A servo motor's encoder sits under an aluminium cover on the rear bracket. The bracket runs at about 95 °C, and the cover should stay near 65 °C so that it can cool the encoder. This ring goes between them.

Requirements, measured from the bracket's seat face:
- The bracket has an 88 mm bore, 4 mm deep, and a seat 101 mm across, with four ears, 11 mm wide, for M4 screws on a 106 mm circle at 45°. The screws are stainless steel A2-70, which carries little heat, and are tightened to 1 N m. They also earth the cover.
- The cover has the same outline. Its lip is 87.7 mm across and 4 mm long. Round each screw it has a pad 7 mm across and 1.2 mm high.
- A flat gasket, 1.5 mm thick, seals each side to IP67 and wants 20% of squeeze. Nothing on the bracket limits that squeeze.
- The ring centres itself in the bracket, and the cover on itself.
- The encoder's parts, up to 82 mm across, stand inside the ring and must clear it.
- 12,000 a year.

The ring has to stop heat and still carry four screws' clamping at 95 °C. PPS with 40% glass stays stiff there and conducts some hundreds of times less than aluminium. It is injection moulded.

The body is 6.8 mm high and follows the joint's outline. Its wall is only 3.5 mm thick: enough for a sealing land, and a narrow path for heat. A 2 mm web joins it to a lip, 87.7 mm across, which enters the bracket's bore by 2.8 mm.

On the bracket's side, a pad 7 mm across and 1.2 mm high surrounds each screw hole. It bottoms when the 1.5 mm gasket is squeezed by 20%. The other side is flat, because the cover brings its own pads.

Four ribs, 2 mm thick, reach in to 88 mm and centre the cover's lip with 0.3 mm of play. They touch it in four places only, so little heat crosses there.

The part in CadQuery (millimetres):

```python
"""Insulating ring.

z = 0 is the underside of its body, 1.2 above the bracket's seat face, on which the pads stand; z grows toward the cover.
"""

import math
import cadquery as cq

CORE_DRAFT = 3
LEAD_IN = 0.5
M4_HOLE = 4.5
SEAT_D = (88, 101)  # the encoder cover's seat
COVER_CIRCLE = 106
COVER_EAR_D = 11
BARRIER_L = 6.8
BARRIER_WALL = 3.5
BARRIER_WEB = (0.8, 2)  # start and thickness; it carries the lip that pilots in the bracket
BARRIER_RIB_T = 2  # one at each ear centres the cover's lip
COVER_STOP = (7, 1.2)  # a pad under each screw holds the gasket's squeeze at 20%
COVER_LIP = 4
LIP_PLAY = 0.3


def polar(radius, angle):
    return radius * math.cos(math.radians(angle)), radius * math.sin(math.radians(angle))


def revolved(*points):
    """What is revolved about z: corners as (radius, z), or (radius, z, fillet)."""
    corners = [p[:2] for p in points]
    section = cq.Sketch().polygon(corners + corners[:1])
    for r, z, radius in (p for p in points if len(p) == 3):
        section = section.reset().vertices(cq.selectors.NearestToPointSelector((r, z, 0))).fillet(radius)
    return cq.Workplane("XZ").placeSketch(section.reset()).revolve(360, (0, 0, 0), (0, 1, 0))


COVER_HOLES = [polar(COVER_CIRCLE / 2, 45 + 90 * k) for k in range(4)]


def cover_outline():
    """The joints between rear bracket, insulating ring and encoder cover: a ring with four ears."""
    return (
        cq.Sketch()
        .circle(SEAT_D[1] / 2)
        .push(COVER_HOLES)
        .circle(COVER_EAR_D / 2)
        .reset()
        .clean()
        .vertices()
        .filter(lambda v: min(abs(v.X), abs(v.Y)) > 1 and math.hypot(v.X, v.Y) < SEAT_D[1] / 2 + 0.01)
        .fillet(2)
        .reset()
    )


(under, web), (pad, pad_h) = BARRIER_WEB, COVER_STOP
seat, lip, inner = SEAT_D[0] / 2, (SEAT_D[0] - LIP_PLAY) / 2, SEAT_D[1] / 2 - BARRIER_WALL

ring = cq.Workplane("XY").placeSketch(cover_outline()).extrude(BARRIER_L, taper=1)

# the relief beside the sealing land, the lip, and the bore
ring = (
    ring
    .cut(revolved((0, 0), (inner, 0), (inner - under, under), (0, under)))
    .union(revolved((0, -COVER_LIP), (lip - LEAD_IN, -COVER_LIP), (lip - 0.05, LEAD_IN - COVER_LIP), (lip, under, 0.5), (lip + 1, under), (lip + 1, under + web), (0, under + web)))
    .cut(revolved((0, -COVER_LIP), (lip - web - 0.1, -COVER_LIP), (lip - web, under + web, 1), (inner, under + web, 0.8), (inner + 0.1, BARRIER_L), (0, BARRIER_L)))
)

rib_l = inner - seat + 1
ribs = (
    cq.Workplane("XY", origin=(0, 0, under + web))
    .polarArray(seat + rib_l / 2, 45, 360, len(COVER_HOLES))
    .rect(rib_l, BARRIER_RIB_T)
    .extrude(BARRIER_L - under - web - LEAD_IN, taper=0.6)
)


def at_rib_root(edge):
    """Whether the edge is one where a rib meets the wall."""
    c = edge.Center()
    return min(abs(c.x), abs(c.y)) > 1 and abs(math.hypot(c.x, c.y) - inner) < 0.5


ring = ring.union(ribs).edges().filter(at_rib_root).fillet(0.4)

# the pads that hold the gasket's squeeze
pad_cone = cq.Solid.makeCone(
    pad / 2 - pad_h * math.tan(math.radians(CORE_DRAFT)), pad / 2, pad_h, pnt=cq.Vector(0, 0, -pad_h)
)
pads = cq.Workplane("XY").pushPoints(COVER_HOLES).eachpoint(lambda loc: pad_cone.moved(loc))
holes = (
    cq.Workplane("XY", origin=(0, 0, -pad_h))
    .pushPoints(COVER_HOLES)
    .circle(M4_HOLE / 2)
    .extrude(pad_h + BARRIER_L, taper=-1)
)

result = ring.union(pads).cut(holes)
```
